An 8 kg battery, 260 wide, 170 long and 165 high, must stay put on the flat floor of an outdoor robot. Two ribs along its long faces, 240 wide, stand out to 172.6 overall between 5 and 20 above its base. From the battery's centre, the floor has M5 threads at 150 to each side, at 55 ahead and 10 behind. Two straps over the top share those bolts and hold the battery's ends. This part has to hold it fore and aft when the robot hits a kerb; take 3 g, or 235 N. The floor is 399 wide, with wiring ahead and fuses behind, so keep within 340 x 182, centred on the battery. Mass counts. Yearly need: five.

The load is fore and aft, so a shallow channel is enough: a flat base with an upright flange ahead of the battery and one behind. I laser-cut it from 1.5 mm 5052 aluminium, which bends well, and fold it twice.

The flanges stand 173 apart inside. The ribs, at 172.6, fit between them with 0.2 each side, and the battery's base stays clear of the 1.5 bend radius. The width across two folds commonly strays by 0.5, more than this play of 0.4 in all, so the drawing must ask for 173 to 174 inside, measured up to the ribs' tops. The flanges reach 25, above the ribs' tops.

If the whole 235 N acts 20 mm up on the ribs' 240 width, the bend sees 235 x 20 / (240 x 1.5² / 6) = 52 MPa, well below yield.

The base is 324 long, so that it reaches under the strap bolts, with four 5.5 holes for them. A 190 x 120 window under the battery saves 0.09 kg.

CAD program (CadQuery, mm):

```python
"""Battery tray."""

import cadquery as cq

SHEET_T = 1.5
BEND_R = 1.5
POCKET_R = 10
BATTERY = (260, 170, 165)
STRAP_BOLT_X = 150
TRAY_HALF = 162
STRAP_YS = (-55, 10)
TRAY_WINDOW = (190, 120)
CLEAR = {2.9: 3.3, 3: 3.4, 4: 4.5, 4.2: 4.5, 5: 5.5, 6: 6.6, 8: 9}
TRAY_H = 25

STRAP_BOLTS = [(x, y) for x in (-STRAP_BOLT_X, STRAP_BOLT_X) for y in STRAP_YS]


def channel(width, bottom, radius):
    """Block along the tray with its two lower long edges rounded."""
    return (
        cq.Workplane("XY")
        .box(2 * TRAY_HALF, width, TRAY_H - bottom, centered=(True, True, False))
        .edges("|X and <Z")
        .fillet(radius)
        .translate((0, 0, bottom))
    )


inner_width = BATTERY[1] + 2 * BEND_R
window = cq.Sketch().rect(*TRAY_WINDOW).vertices().fillet(POCKET_R)

# Bent sheet
tray = channel(inner_width + 2 * SHEET_T, 0, BEND_R + SHEET_T).cut(
    channel(inner_width, SHEET_T, BEND_R)
)

# Strap bolt holes and window
tray = tray.cut(
    cq.Workplane("XY").pushPoints(STRAP_BOLTS).circle(CLEAR[5] / 2).extrude(SHEET_T)
)
tray = tray.cut(cq.Workplane("XY").placeSketch(window).extrude(SHEET_T))

result = tray
```
